Sensors are clamped to the outside of a plastic barrel, 22 mm outside and 18.4 inside, by an M2.5 screw that passes through a circular slot 3 mm wide, its inner edges chamfered by 0.3 mm; inside, this part is the nut, and it must slide round the slot without turning with the screw. The screw's tip ends 5.5 mm from the barrel's axis and pulls with about 200 N. An elastic ring, 6 x 2 mm and stretched on a post 6.4 mm thick, reaches out to radius 5.2 and is meant to hold the part in place by light contact while the screw is out, the free length is 4.5 mm either side of the slot's centre, and there are two in each of 4,000 units a year.

A standard nut would turn and fall into the barrel, so this one is shaped to the slot. It is die cast in zinc, which gives the curved faces directly and takes a tapped M2.5 thread.

The body is 8 x 7.5 mm and curved to the 18.4 mm bore. It overlaps the barrel by about 2.2 mm on each side of the slot, of which the chamfer leaves 1.9 mm to bear: 100 N on 15 mm² is 7 MPa, gentle for plastic.

Two tongues, 2.8 mm high, ride in the slot with 0.1 mm of play each side and keep the nut from turning. They end 0.3 mm below the barrel's outside, so they never lift the sensor. Between them a 3.4 mm countersink guides the screw, which can't be seen from outside, and nearly 4 mm of thread follows. The back lies at radius 4.8, so the elastic ring touches it by 0.4 mm.

CAD program (build123d, mm):

```python
"""Holding block. A curved nut that bears behind both lips of the ring slot; two tongues ride in the slot, and a countersink between them finds the screw."""

from math import cos, radians, sin, tan
from build123d import *

DRAFT = 1
MOULD_R = 0.5  # in the corners of mouldings
BLOCK_W = 50
BARREL_D = 22
COVER_WALL = 1.8
BARREL_BORE_D = BARREL_D - 2 * COVER_WALL
COVER_FIT = 0.1  # play for each moulded face of a fit
RING_SLOT_W = 3
SWITCH_SCREW = 2.5
NUT_W, NUT_L, NUT_INNER_R, NUT_MOUTH_D = 8, 7.5, 4.8, 3.4  # holding block
TONGUE_W, TONGUE_H, TONGUE_R = 2, RING_SLOT_W - 2 * COVER_FIT, BARREL_D / 2 - 0.3
DOWN = (Align.CENTER, Align.CENTER, Align.MAX)


def polar(radius, angle):
    return radius * cos(radians(angle)), radius * sin(radians(angle))


def lean(height, angle=DRAFT):
    """What a drafted wall of this height loses."""
    return height * tan(radians(angle))


def side(angle, distance=BLOCK_W / 2):
    """The upright plane that faces this way: x runs round the axis, y is the height."""
    return Plane((*polar(distance, angle), 0), x_dir=(*polar(1, angle + 90), 0), z_dir=(*polar(1, angle), 0))


def pair(pitch, height):
    return [(-pitch / 2, height), (pitch / 2, height)]


tapped = True

back, reach = side(0, NUT_INNER_R), BARREL_D / 2 - NUT_INNER_R
with BuildPart() as block:
    with BuildSketch(back):
        RectangleRounded(NUT_W, NUT_L, MOULD_R)
    extrude(amount=reach, taper=DRAFT)
    Cylinder(BARREL_BORE_D / 2, 2 * NUT_L, mode=Mode.INTERSECT)
    with BuildSketch(back):
        with Locations(*pair(NUT_W - TONGUE_W, 0)):
            RectangleRounded(TONGUE_W, TONGUE_H + 2 * lean(BARREL_BORE_D / 2 - NUT_INNER_R), MOULD_R)
    extrude(amount=reach, taper=DRAFT)
    Cylinder(TONGUE_R, 2 * NUT_L, mode=Mode.INTERSECT)
    with Locations(side(0, BARREL_BORE_D / 2)):
        Cone(0, NUT_MOUTH_D / 2, NUT_MOUTH_D / 2, align=DOWN, mode=Mode.SUBTRACT)
        if tapped:
            Hole(SWITCH_SCREW / 2)

result = block.part
```
